The front of a robot's upper arm is open and shows its cable. Cover it without costing any elbow movement.

Datum: centre of the joint face at the top of the arm, y back, z up. The arm's metal back is a half cylinder, 61 mm across, from z = -11.5 to -48, and ends in front at y = 8. Screws of 2.9 mm come forward out of it at x = ±22, z = -34. Above z = -11.5 a collar of the same diameter turns with the arm.

The elbow's axis runs along x at y = -13, z = -81. Its clamp has 34.5 mm radius and is 27 mm wide. Fully bent, the forearm lies along a line that rises 40° forward from that axis. It is 65 mm across from 36 mm out, and 69 mm from 61 mm out. A plate 48 mm wide swings with it, outside x = 20.5; a 3.5 mm cable leaves on the opposite side. Left and right swap these. Make 200 a year.

This is a shell shaped by what moves past it. Such a form is easy to print in PA12 powder and dear to mould for 200 a year.

It continues the metal back's 61 mm cylinder, so the arm looks round, and starts 0.4 mm under the collar. The wall is 2.2 mm.

The front is scooped in to about y = -19 at z = -31. With the elbow fully bent, the forearm passes little more than 1 mm away. The lower edge is cut to a 34.9 mm radius about the elbow's axis, which clears the clamp by 0.4 mm.

Both lower corners are cut away outside x = ±19.5. One lets the swinging plate past and the other the cable. As both have the same cut, one cover fits either arm.

Two posts, 8 mm across and tied to the wall by ribs, take the thread-forming screws in holes 2.3 mm wide and 11 deep. The heads are behind, so the front stays plain.

CAD program (CadQuery, mm):

```python
"""Upper arm cover."""

import cadquery as cq

WALL = 2.2  # printed covers
SEAM = 0.4  # gap between a cover and what it meets
CLAMP_R = 34.5
HUB_LEN = 11.5  # of a link, inside its split collar
GUARD_D = 61  # of that collar
UPPER_ARM = 81  # shoulder yaw flange to elbow
ELBOW_AHEAD = 13
ARM_SADDLE_W = 27
ARM_BODY_END = -48
ARM_SEAM = 8
ARM_SCOOP = ((-32, -17), (-18, -31, 6), (-21, -49))  # room for the bent forearm
ARM_COVER_SCREWS = ((-22, -34), (22, -34))
FAR = 400  # deep enough to pass through any piece


def front(y):
    """Workplane for (x, z); it extrudes toward -y."""
    return cq.Workplane("XZ", origin=(0, y, 0))


def side(x):
    """Workplane for (y, z); it extrudes toward +x."""
    return cq.Workplane("YZ", origin=(x, 0, 0))


def prism(x, length, *points):
    """A polygon in (y, z), extruded along x; a third number rounds that corner."""
    body = side(x).polyline([p[:2] for p in points]).close().extrude(length)
    for y, z, *r in points:
        if r:
            corner = cq.selectors.NearestToPointSelector((x + length / 2, y, z))
            body = body.edges("|X").edges(corner).fillet(r[0])
    return body


def arm_body(wall=0):
    """Round, and scooped in front."""
    scoop = [(y + wall, z + 0.5 * wall * (z > ARM_BODY_END), *r) for y, z, *r in ARM_SCOOP]
    return (
        cq.Workplane("XY", origin=(0, 0, ARM_BODY_END))
        .circle(GUARD_D / 2 - wall)
        .extrude(-HUB_LEN - SEAM - ARM_BODY_END)
        .cut(prism(-FAR / 2, FAR, (-FAR, scoop[0][1]), *scoop, (-FAR, scoop[-1][1])))
    )


def make_upper_arm_cover():
    cover = arm_body().cut(arm_body(WALL))
    cover = cover.union(front(ARM_SEAM).pushPoints(ARM_COVER_SCREWS).circle(4).extrude(12))
    for x, z in ARM_COVER_SCREWS:
        cover = cover.union(front(ARM_SEAM).center((x + 1.33 * x) / 2, z).rect(0.33 * abs(x), 3).extrude(12))
    cover = cover.cut(front(ARM_SEAM).rect(FAR, FAR).extrude(-FAR))
    cover = cover.cut(
        side(-ARM_SADDLE_W / 2 - SEAM)
        .center(-ELBOW_AHEAD, -UPPER_ARM)
        .circle(CLAMP_R + SEAM)
        .extrude(ARM_SADDLE_W + 2 * SEAM)
    )
    for i in (-1, 1):  # the elbow link's plate swings past one corner, the lead passes the other
        cover = cover.cut(
            prism(
                i * 19.5, i * FAR,
                (-24, ARM_BODY_END + 7), (-3, ARM_BODY_END + 4.5, 3), (0, ARM_BODY_END), (-24, ARM_BODY_END),
            )
        )
    return cover.cut(front(ARM_SEAM).pushPoints(ARM_COVER_SCREWS).circle(2.3 / 2).extrude(11))


result = make_upper_arm_cover()
```
